The two rear legs of a medical cart's cast base each need at least 0.45 kg of extra mass, as low as possible, to help the cart stand on a slope. Measured along the leg from its caster stem, two bosses with M6 threads lie on the centreline at 88 and 132 mm, their faces 30 mm above the base's underside. The hollow round them is at least 34 mm wide and free from 30 to 160 mm; as a casting it may be 1 mm out. Only screw heads up to 4 mm high may hang below the underside, because the caster's foot lever passes 6 mm beneath it. The floor is mopped daily. We build 50 carts, so 100 pieces, a year.

The piece only has to be heavy and fit a rough hollow, so it is a plain block of S235 plate, flame-cut and zinc-plated against mop water. Its thickness of 30 mm fills the height from the bosses to the underside and nothing hangs lower except the screw heads.

At 28 mm wide it leaves 3 mm on each side in the narrowest part of the hollow, which covers the casting's error and the flame-cut edge. A length of 80 mm then gives the mass: 80 × 28 × 30 mm, less the holes, at 7.85 g/cm³ is 0.51 kg. Aluminium of that size would weigh a third as much.

Two 6.6 mm holes, 44 mm apart and 18 mm from the ends, pass the M6 screws with play. The corners are rounded to 5 mm.

CAD program (build123d, mm):

```python
"""Rear weight."""

import math
from build123d import *

CLEAR = {3: 3.4, 4: 4.5, 5: 5.5, 6: 6.6, 8: 9}
LEG_WEIGHT_T = 30
LEG_WEIGHT_W = 28
REAR_WEIGHT = (70, 150)
WEIGHT_INSET = 18
Z = Vector(0, 0, 1)
CUT = Mode.SUBTRACT


def outline(corners, inset=0):
    """A face through corners (x, y) or (x, y, radius), drawn in by inset."""
    corners = [(Vector(c[0], c[1]), c[2] if len(c) > 2 else 0) for c in corners]
    if sum(a[0].cross(b[0]).Z for a, b in zip(corners, corners[1:] + corners[:1])) < 0:
        corners.reverse()
    runs = []
    for k, (at, radius) in enumerate(corners):
        come, go = (at - corners[k - 1][0]).normalized(), (corners[(k + 1) % len(corners)][0] - at).normalized()
        turn, inward = math.atan2(come.cross(go).Z, come.dot(go)), Z.cross(come + go).normalized()
        at, side = at + inward * (inset / math.cos(turn / 2)), math.copysign(1, turn)
        radius = max(radius - side * inset, 0.5) if radius else 0
        reach, rise = radius * abs(math.tan(turn / 2)), radius * (1 / math.cos(turn / 2) - 1)
        runs.append((at - come * reach, at + inward * (side * rise), at + go * reach))
    edges = []
    for (a, mid, b), (following, _, _) in zip(runs, runs[1:] + runs[:1]):
        edges += [Edge.make_three_point_arc(a, mid, b)] if (a - b).length > 1e-6 else []
        edges += [Edge.make_line(b, following)] if (b - following).length > 1e-6 else []
    return Face(Wire(edges))


def oblong(x0, x1, y0, y1, radius=0):
    return [(x0, y0, radius), (x1, y0, radius), (x1, y1, radius), (x0, y1, radius)]


def upright(corners, z0, z1, mode=Mode.ADD, inset=0, on=Plane.XY):
    extrude(on.offset(z0) * outline(corners, inset), z1 - z0, dir=on.z_dir, mode=mode)


def rounds(d, points, way, length, mode=Mode.ADD):
    add([Solid.make_cylinder(d / 2, length, Plane(p, z_dir=way)) for p in points], mode=mode)


def holes(d, points, way, depth):
    rounds(d, points, way, depth, CUT)


def level(points, z):
    return [(p[0], p[1], z) for p in points]


def weight_screws(start, end):
    return [(start + WEIGHT_INSET, 0), (end - WEIGHT_INSET, 0)]


def leg_weight(start, end):
    with BuildPart() as part:
        upright(oblong(start, end, -LEG_WEIGHT_W / 2, LEG_WEIGHT_W / 2, 5), 0, LEG_WEIGHT_T)
        holes(CLEAR[6], level(weight_screws(start, end), 0), Z, LEG_WEIGHT_T)
    return part.part


result = leg_weight(*REAR_WEIGHT)
```
